We need the front cover of a wall-hung heat exchanger, 2,000 a year. Datum: x along the 720 mm case and y across it from its centre, z out from the wall.

- It closes on foam 5 mm thick, lying on a lip at z = 25, from 118 to 124 either side of the middle. Squeeze it 30 to 40%.
- Inside, two frames reach y = ±115.25 and z = 86.25 and carry 5 mm foam tape, to be squeezed about 35%. The cover slides over this tape.
- End caps take the last 7.5 mm of the case, and the last 16 mm above z = 84.
- Air enters through a 120 mm hole at (-261, -14), under a 146 mm square guard with screws on a 110 mm square. It leaves between x = 100 and 136, under a cowl with screws at x = 95 and 141, y = ±98.
- Four side clamps pull 125 N each towards the wall. Their 2.9 mm screws sit at x = ±233 ±8.5, z = 47.7.

The cover has the same section along its length, so I extrude it in 6063-T6, saw it to 705 mm and machine the openings. No large press tool is needed.

The inside is 237 mm wide with its ceiling at z = 89.5. That leaves 3.25 mm for the 5 mm tape, a 35% squeeze. The edge flares by 1.5 mm over its last 4 mm, so it rides over the tape and doesn't catch it. It stops at z = 28, which squeezes the lip's foam to 3 mm, and it is 3 mm wide there against the general 2.5 mm wall.

Ribs 4 mm high at 9.8 mm pitch run along the front and sides. Teeth on the clamps can lock between the side ribs, so the pull doesn't rest on screw friction, and the clamp screws fall midway between two ribs.

A 146.8 mm square pocket clears the ribs for the guard and sinks 0.8 mm into the wall. The outlet is 36 x 222 mm with 9 mm corners, which a cutter can mill.

CAD program (build123d, mm):

```python
"""Hood."""

from build123d import *

LENGTH, WIDTH, DEPTH = 720, 250, 96
SLOT_W = 222
HOOD_BASE, WALL = 28, 2.5
RIB_H, RIB_W, RIB_PITCH, RIBS, SIDE_RIBS, FIRST_RIB = 4, 3.4, 9.8, 26, 6, 33
FACE, SIDE = DEPTH - RIB_H, WIDTH / 2 - RIB_H  # floors of the grooves
CEILING, INNER = FACE - WALL, SIDE - WALL
LEAD_IN, LEAD_IN_H, LAND = 1.5, 4, 2  # the edge flares over the frames' foam tape, and widens onto the lip's foam
COVE = 6  # inside corners, which the frames' foam tape fills
RIB_SPAN = (RIBS - 1) * RIB_PITCH + RIB_W
CAP_T = 7.5
CORNER_L = 16
CORNER_Z = 84
HOOD_L = LENGTH - 2 * CAP_T
OUTLET_X, OUTLET_L, OUTLET_R = 118, 36, 9  # outlet of the room air
COWL_X = 120
COWL_POSTS = [(x, n * RIB_PITCH) for x in (-25, 21) for n in (-10, 10)]
FAN_X, FAN_Y, INLET_D = -261, -14, 120
GUARD = 146
GUARD_H = 8.5
GUARD_R = 3
GUARD_SCREWS, GUARD_SEAT, GUARD_PLAY = 110, FACE - 0.8, 0.4
CLEAR = 3.5
CLAMP_X = 233
CLAMP_SCREWS = 17
HOOD_SCREW_Z = FIRST_RIB + 1.5 * RIB_PITCH
UP = (Align.CENTER, Align.CENTER, Align.MIN)
STANDING = (Align.CENTER, Align.MIN)
BOTH = (-1, 1)


def mirrored(*half):
    return [*half, *[(-x, y) for x, y in reversed(half)]]


def clamp_screw_xs():
    return [s * CLAMP_X + t * CLAMP_SCREWS / 2 for s in BOTH for t in BOTH]


def hood_section():
    with BuildSketch(mode=Mode.PRIVATE) as section:
        with Locations((0, HOOD_BASE)):
            Rectangle(2 * SIDE, FACE - HOOD_BASE, align=STANDING)
            Rectangle(2 * (SIDE + LAND), FIRST_RIB - HOOD_BASE, align=STANDING)
            RectangleRounded(2 * INNER, 2 * (CEILING - HOOD_BASE), COVE, mode=Mode.SUBTRACT)
            Polygon(*mirrored((INNER + LEAD_IN, 0), (INNER, LEAD_IN_H)), align=None, mode=Mode.SUBTRACT)
        with Locations((0, CEILING)):
            Rectangle(RIB_SPAN, WALL, align=STANDING)
        rib = RIB_H + 2  # with its root in the wall
        with Locations((0, DEPTH - rib / 2)), GridLocations(RIB_PITCH, 0, RIBS, 1):
            SlotOverall(rib, RIB_W, rotation=90)
        with Locations([(s * (WIDTH - rib) / 2, FIRST_RIB + n * RIB_PITCH) for s in BOTH for n in range(SIDE_RIBS)]):
            SlotOverall(rib, RIB_W)
    return section.sketch


with BuildPart() as hood:
    with BuildSketch(Plane.YZ):
        add(hood_section())
    extrude(amount=HOOD_L / 2, both=True)
    with Locations([(s * LENGTH / 2, 0, CORNER_Z) for s in BOTH]):  # notches for the corners
        Box(2 * CORNER_L, 2 * WIDTH, DEPTH, align=UP, mode=Mode.SUBTRACT)
    with BuildSketch(Pos(FAN_X, FAN_Y, GUARD_SEAT)):
        RectangleRounded(GUARD + 2 * GUARD_PLAY, GUARD + 2 * GUARD_PLAY, GUARD_R + GUARD_PLAY)
    extrude(amount=GUARD_H, mode=Mode.SUBTRACT)
    with BuildSketch(Plane.XY.offset(CEILING)):
        with Locations((FAN_X, FAN_Y)):
            Circle(INLET_D / 2)
            with GridLocations(GUARD_SCREWS, GUARD_SCREWS, 2, 2):
                Circle(CLEAR / 2)
        with Locations((OUTLET_X, 0)):
            RectangleRounded(OUTLET_L, SLOT_W, OUTLET_R)
        with Locations((COWL_X, 0)), Locations(COWL_POSTS):
            Circle(CLEAR / 2)
    extrude(amount=DEPTH, mode=Mode.SUBTRACT)
    with BuildSketch(Plane.XZ):
        with Locations([(x, HOOD_SCREW_Z) for x in clamp_screw_xs()]):
            Circle(CLEAR / 2)
    extrude(amount=WIDTH, both=True, mode=Mode.SUBTRACT)

result = hood.part
```
